The lower half of a toy's lit propeller joins it to its drive shaft, turns at up to 1,150 rpm and takes 4 mN m when a child stops it. On the rotor axis, with z = 0 at the seam to the upper half, the 2.5 mm shaft has a 4 mm flange whose top is at z −17, is knurled above it and thins to 2 mm at −2.1; the drive wheel offers a key, 1.2 mm wide at radii 2.2–3.9, that rises 1.5 mm above z −17, and opposite it a 0.9 mm wire climbs at 3 mm radius. The head's crown is at z −5.6, with a 10 mm hole down to −16. A circuit board, 82 x 9.6 x 0.8 mm, lies on z −1.5, the upper half brings 3.5 mm posts for 1.7 mm screws down to −2.2 at x ±45 and at (−6.5, 8.4) and (6.5, −8.4), and the swept circle may be 110 mm; 200,000 a year.

Light has to pass and a child will hit it, so the base is clear blue polycarbonate, moulded with 1.2 mm walls. Only the hub's floor and the stem are thicker; the stem has about 3.2 mm beside the shaft, and sets the cooling time.

A 9 mm stem goes down through the head with 0.5 mm of room all round, and seats on the shaft's flange. It grips the shaft over about 7 mm with only 0.015 mm of interference, because polycarbonate cracks under lasting stress; the shaft's knurl does the holding. The wheel's key drives the stem directly: 4 mN m at 3 mm is only 1.3 N. The wire has a closed hole of its own in the stem.

The hub is 25.2 mm across with a 2 mm floor and ribs that spread the stem's load. It stays 0.6 mm above the crown. The bar is 95.4 mm long and 13 wide, and tapers from 4.5 mm deep at the hub to 2.8 near the tips, where the bending is least.

Six cross ribs carry the board. The screw heads sink into wells from below.

CAD program (CadQuery, mm):

```python
"""Propeller base, with z = 0 at its seam.

PROP_Z, STEM_FOOT and PROP_WHEEL_Z are heights in the whole toy, whose z = 0 lies 200 below the seam.
"""

import math
import cadquery as cq

THIN = 1.2  # walls and ribs
DRAFT = 0.0175  # 1 degree
PIN_DRAFT = 0.011  # 0.6 degrees, in the stem's holes but for its grip
SMALL_CLEAR_D = 1.9
ROTOR_BOARD, ROTOR_BOARD_Z, ROTOR_PAD = (82, 9.6, 0.8), -1.5, (0, 3)
WIRE_D = 0.9
FACE_WIDTH = 2
PROP_Z = 200
PROP_TIP = 45
BLADE_W = 13
HUB_R = 12.6
HUB_LOW = -5
BLADE_LOW = (-4.5, -2.8)
HUB_FLOOR = 2
HUB_SCREW_R, HUB_SCREW_ANGLE, PROP_SCREW_SEAT = 10.6, 128, -3.3
STEM_D = 9
STEM_FOOT = 183
STEM_GRIP = 7
PROP_WHEEL_Z = 176.5
KEY = (2.2, 3.9, 1.2, 1.5)
ROTOR_SHAFT_D = 2.5
STEM_PRESS = 0.015


def polar(radius, angle):
    return radius * math.cos(math.radians(angle)), radius * math.sin(math.radians(angle))


def stud(d, z0, z1, draft=DRAFT):
    """A round along z that is d across at z0 and widens toward z1."""
    length = abs(z1 - z0)
    cone = cq.Solid.makeCone(d / 2, d / 2 + draft * length, length, cq.Vector(0, 0, z0), cq.Vector(0, 0, z1 - z0))
    return cq.Workplane(obj=cone)


def post(xs, ys, z0, z1, draft=DRAFT):
    """A block along z that spans xs and ys at z0 and widens toward z1."""
    (x0, x1), (y0, y1), grow = xs, ys, draft * abs(z1 - z0)
    return (
        cq.Workplane("XY", origin=((x0 + x1) / 2, (y0 + y1) / 2, z1))
        .rect(x1 - x0 + 2 * grow, y1 - y0 + 2 * grow)
        .extrude(z0 - z1, taper=math.degrees(math.atan(draft)))
    )


def turned(*profile):
    """A round piece about z from points (r, z)."""
    return cq.Workplane("XZ").polyline(profile).close().revolve()


def symmetric(half):
    return [*half, *((-x, z) for x, z in half[::-1])]


def blade(inset, height):
    """Half the bar's height, up or down from the seam."""
    x, y = PROP_TIP + 2.7 - inset, BLADE_W / 2 - inset
    corner = 3.4 - inset * 0.6
    outline = symmetric([(x - corner, -y), (x, corner - y), (x, y - corner), (x - corner, y)])
    return cq.Workplane("XY").polyline(outline).close().extrude(height, taper=3)


def keel(depth):
    """The lower half of the bar, which is deeper at the hub."""
    (root, tip), end = (z + depth for z in BLADE_LOW), PROP_TIP + 4
    outline = symmetric([(HUB_R, root), (end, tip), (end, 1)])
    return blade(depth, HUB_LOW).intersect(cq.Workplane("XZ").polyline(outline).close().extrude(BLADE_W, both=True))


def propeller_screws():
    return [(PROP_TIP, 0), (-PROP_TIP, 0), polar(HUB_SCREW_R, HUB_SCREW_ANGLE), polar(-HUB_SCREW_R, HUB_SCREW_ANGLE)]


def key(grow=0.0):
    """Stands on the drive wheel, at its height in the toy, and turns the stem; the wire's way lies opposite."""
    inner, outer, width, depth = KEY
    return post(
        (-width / 2 - grow, width / 2 + grow),
        (-outer - 10 * grow, -inner + grow),
        STEM_FOOT + depth + 2 * grow,
        PROP_WHEEL_Z + FACE_WIDTH - 0.5,
        PIN_DRAFT,
    )


foot, floor, r, board = STEM_FOOT - PROP_Z, HUB_LOW + HUB_FLOOR, STEM_D / 2, ROTOR_BOARD_Z
grip = board - 0.8 - STEM_GRIP

room = keel(THIN).union(
    turned((0, 0), (HUB_R - THIN, 0), (HUB_R - THIN - 0.1, floor + 0.5), (HUB_R - THIN - 0.6, floor), (0, floor))
)
room = room.cut(cq.Workplane("XY", origin=(0, 0, HUB_LOW)).circle(HUB_R - 1).extrude(HUB_FLOOR))
room = room.cut(stud(STEM_D + 1, board, HUB_LOW))  # leaves a boss over the stem
for angle in (0, 40, 80, 160):
    rib = post((-HUB_R, HUB_R), (-THIN / 2, THIN / 2), board, HUB_LOW)
    room = room.cut(rib.rotate((0, 0, 0), (0, 0, 1), angle))
for distance in (23, 33, ROTOR_BOARD[0] / 2 - 1.2):  # carry the board
    for x in (distance, -distance):
        room = room.cut(post((x - THIN / 2, x + THIN / 2), (-BLADE_W, BLADE_W), board, HUB_LOW))
for x, y in propeller_screws():
    room = room.cut(stud(5.9, 0, HUB_LOW).translate((x, y, 0)))

base = keel(0).union(
    turned((0, 0), (HUB_R, 0), (HUB_R - 0.2, HUB_LOW + 1), (HUB_R - 1.2, HUB_LOW), (0, HUB_LOW))
)
for x, y in propeller_screws():
    boss = cq.Solid.makeCone(2.8, 2.9, -HUB_LOW + 0.3, cq.Vector(x, y, HUB_LOW - 0.3))
    base = base.union(cq.Workplane(obj=boss))
base = base.cut(room)
base = base.union(
    turned((0, foot), (r - 0.45, foot), (r - 0.15, foot + 0.3), (r, HUB_LOW - 0.4), (r + 0.4, HUB_LOW), (0, HUB_LOW))
)

seats = cq.Workplane("XY", origin=(0, 0, PROP_SCREW_SEAT)).pushPoints(propeller_screws())
base = base.cut(seats.circle(1.7).extrude(-3))
seats = cq.Workplane("XY", origin=(0, 0, PROP_SCREW_SEAT)).pushPoints(propeller_screws())
base = base.cut(seats.circle(SMALL_CLEAR_D / 2).extrude(1.5, both=True))
seats = cq.Workplane("XY", origin=(0, 0, PROP_SCREW_SEAT + 1.1)).pushPoints(propeller_screws())
base = base.cut(seats.circle(1.85).extrude(3))

shaft_r = (ROTOR_SHAFT_D - STEM_PRESS) / 2
base = base.cut(turned((0, grip), (shaft_r, grip), (shaft_r, board - 0.25), (shaft_r + 0.25, board), (0, board)))
base = base.cut(stud(ROTOR_SHAFT_D + 0.05, grip, foot - 1, PIN_DRAFT))

# a closed way for the wire, and the key's slot
base = base.cut(stud(WIRE_D + 0.4, foot - 1, 0, PIN_DRAFT).translate((*ROTOR_PAD, 0)))
base = base.cut(key(0.05).translate((0, 0, -PROP_Z)))

result = base
```
